A servo motor beside a robot's hollow joint drives the reducer's input through this gear. The same gear serves two joints. Datum: the reducer's front face, z forward, mm.

1. Reducer input: face z = 10, six M8 threads 9 deep on a 140 circle, and a 90 spigot standing 2.5 high.
2. A fixed tube, 70 across, passes through the middle. A ball bearing 70 × 90 × 10 on it, at z = 22 to 32, centres the gear.
3. Pinions of module 2 and 20°, z = 9 to 33: 24 teeth at 160 centres, or 54 teeth at 190.
4. Peak pinion torque 95 N·m; gear speed up to 1,440 rpm; greased.
5. The casing leaves a radius of 141 and ends at z = 35.
6. Low inertia is wanted, since the gear turns far faster than the joint.

Yearly number: 2,000.

The centres and pinions fix 136 teeth. The small pinion is the hard case: 95 N·m on a 24 mm radius is 3.96 kN at the teeth. On a 22 mm face that is about 200 MPa of root bending, so I chose 16MnCr5, hobbed and case-hardened. The face is 1 mm narrower than the pinions at each end, so small axial errors do not shorten the contact.

A solid disc would weigh about 9 kg. I dish it between radii 56 and 122, down to an 8 mm web. This takes off 4 kg and leaves a rim 11.5 mm thick under the teeth. The M8 heads lie in the dish.

The bearing does the centring, so its seat is ground, 0.012 mm under 90 for a light press. A ledge with an 82 mm bore stops the bearing. The recess over the reducer's spigot is 90.2 mm, loose enough not to fight the bearing.

The model, in build123d:

```python
"""Centre gear."""

from collections import namedtuple
from math import acos, cos, degrees, pi, radians, sin, tan
from build123d import *

X = Vector(1, 0, 0)
Z = Vector(0, 0, 1)
CUT = Mode.SUBTRACT
Cut = namedtuple("Cut", "kind points out d depth")  # machined holes: seat, bore, sink, drill, ream, tap or mouth
Gear = namedtuple("Gear", "teeth start end")


def polar(r, angle, about=(0, 0)):
    return about[0] + r * cos(radians(angle)), about[1] + r * sin(radians(angle))


def ring(r, count, first=0, about=(0, 0)):
    return [polar(r, first + 360 * k / count, about) for k in range(count)]


def on_z(z, spots=((0, 0),)):
    return [(a, b, z) for a, b in spots]


SNUG = 0.012  # on one ring of each ball bearing; the other ring is a push fit, so that the bearing keeps its clearance
LEAD_IN = EDGE_BREAK = 0.5  # on seats, and on the cut edges that a hand meets
PITCH = {3: 0.5, 4: 0.7, 5: 0.8, 6: 1, 8: 1.25, 10: 1.5, 12: 1.75, 16: 2, 20: 2.5, 24: 3}
TAP_DRILL = {3: 2.5, 4: 3.3, 5: 4.2, 6: 5, 8: 6.8, 10: 8.5, 12: 10.2, 16: 14, 20: 17.5, 24: 21}
CLEAR = {3: 3.4, 4: 4.5, 5: 5.5, 6: 6.6, 8: 9, 10: 11, 12: 13.5, 16: 17.5, 20: 22}
MODULE = 2
PRESSURE_ANGLE = 20
BACKLASH = 0.1
HUB_BEARING = 22
CENTRE_TEETH = Gear(136, 10, 32)
CENTRE_GEAR = [(41, 13), (45.1, 13), (45.1, 10), (138, 10), (138, 32), (45 - SNUG / 2, 32), (45 - SNUG / 2, HUB_BEARING), (41, HUB_BEARING)]
CENTRE_DISH = (56, 122, 18)  # inner radius, outer radius, floor
CENTRE_SCREWS = ring(70, 6)
CENTRE_CUTS = [Cut("drill", on_z(CENTRE_DISH[2], CENTRE_SCREWS), Z, CLEAR[8], 10)]


def frame(origin, z, x=None):
    z = Vector(z)
    return Plane(origin=origin, z_dir=z, x_dir=x if x is not None else (Z if abs(z.X) > 1e-6 and abs(z.Z) < 1e-6 else X)).location


def outline(points, radius=0):
    """A closed outline; a third number is the radius of the arc that ends at that point."""
    with BuildSketch() as sketch:
        with BuildLine():
            for a, b in zip(points, [*points[1:], points[0]]):
                if len(b) == 3:
                    RadiusArc(a[:2], b[:2], -b[2])
                else:
                    Line(a[:2], b)
        make_face()
        if radius:
            fillet(sketch.vertices(), radius)
    return sketch.sketch


def pad_z(sketch, start, end, mode=Mode.ADD):
    extrude(Plane.XY.offset(start) * sketch, abs(end - start), dir=Z * (1 if end > start else -1), mode=mode)


def eased(profile, edge=LEAD_IN):
    """A turned section with a chamfer on each square outer corner, except at drilled holes."""
    sense = sum(a[0] * b[1] - b[0] * a[1] for a, b in zip(profile, [*profile[1:], profile[0]]))
    points = []
    for a, b, c in zip([profile[-1], *profile], profile, [*profile[1:], profile[0]]):
        into, onward = Vector(b[:2]) - Vector(a[:2]), Vector(c[:2]) - Vector(b[:2])
        square = abs(into.dot(onward)) < 1e-6 and abs(into.X * into.Y) < 1e-6
        if edge and b[0] > 9 and square and into.cross(onward).Z * sense > 0 and min(into.length, onward.length) > 2.5 * edge:
            points += [tuple(Vector(b) - into.normalized() * edge)[:2], tuple(Vector(b) + onward.normalized() * edge)[:2]]
        else:
            points.append(b)
    return points


def turn(profile, edge=LEAD_IN, at=Location(), mode=Mode.ADD):
    """Revolves a section of (radius, z) points."""
    revolve(at * (Plane.XZ * outline(eased(profile, edge))), Axis.Z.located(at), mode=mode)


def tube(inner, outer, start, end):
    return [(inner, start), (outer, start), (outer, end), (inner, end)]


def drilled_depth(cut):
    """How deep the drill's full diameter goes."""
    return cut.depth + (2 * PITCH[cut.d] if cut.kind == "tap" else 1 if cut.kind == "ream" else 0)


def hole_section(cut):
    r, deep = cut.d / 2, drilled_depth(cut)
    if cut.kind in ("bore", "sink"):
        return tube(0, r, -deep, 0)
    if cut.kind == "mouth":
        return [(0, -2 * deep), (r - deep, -2 * deep), (r + deep, 0), (0, 0)]
    mouth = [(r, -LEAD_IN), (r + LEAD_IN, 0), (0, 0)] if cut.kind in ("seat", "ream") else [(r, 0), (0, 0)]
    if cut.kind == "seat":
        return [(0, -deep), (r, -deep), *mouth]
    core = TAP_DRILL[cut.d] / 2 if cut.kind == "tap" else r
    step = [(core, -cut.depth), (r, -cut.depth)] if cut.kind == "tap" else []
    return [(0, -deep - core * tan(radians(31 if cut.kind == "drill" else 20))), (core, -deep), *step, *mouth]


def machine(cuts):
    """Bores, drills and taps the piece that is being built."""
    tools = [(Solid.revolve(Face(Wire.make_polygon([(r, 0, z) for r, z in hole_section(cut)])), 360, Axis.Z), cut) for cut in cuts]
    if tools:
        add([frame(point, cut.out) * tool for tool, cut in tools for point in cut.points], mode=CUT)


def involute(base, r):
    angle = acos(min(base / r, 1))
    return tan(angle) - angle


def gear_outline(teeth, backlash=BACKLASH, tip=1.1, root=1.25):
    """Involute teeth, the first on +x."""
    pitch = MODULE * teeth / 2
    base, low, high = pitch * cos(radians(PRESSURE_ANGLE)), pitch - root * MODULE, pitch + tip * MODULE
    radii = [max(base, low), pitch, high]
    half = [degrees((pi * MODULE / 2 - backlash) / (2 * pitch) + involute(base, pitch) - involute(base, r)) for r in radii]
    edges = []
    for k in range(teeth):
        middle, step = 360 * k / teeth, 360 / teeth
        for side in (-1, 1):
            edges.append(Edge.make_three_point_arc(*[polar(r, middle + side * h) for r, h in zip(radii, half)]))
            if base > low:
                edges.append(Edge.make_line(polar(low, middle + side * half[0]), polar(base, middle + side * half[0])))
        edges.append(Edge.make_line(polar(high, middle - half[2]), polar(high, middle + half[2])))
        edges.append(Edge.make_line(polar(low, middle + half[0]), polar(low, middle + step - half[0])))
    return Face(Wire(edges))


def hob(gear):
    rim = Wire.make_circle(MODULE * (gear.teeth / 2 + 3))
    pad_z(Face(rim, [gear_outline(gear.teeth).outer_wire()]), gear.start, gear.end, CUT)


with BuildPart() as part:
    turn(CENTRE_GEAR)
    turn(tube(*CENTRE_DISH, CENTRE_TEETH.end), 0, mode=CUT)
    machine(CENTRE_CUTS)
    hob(CENTRE_TEETH)

result = part.part
```
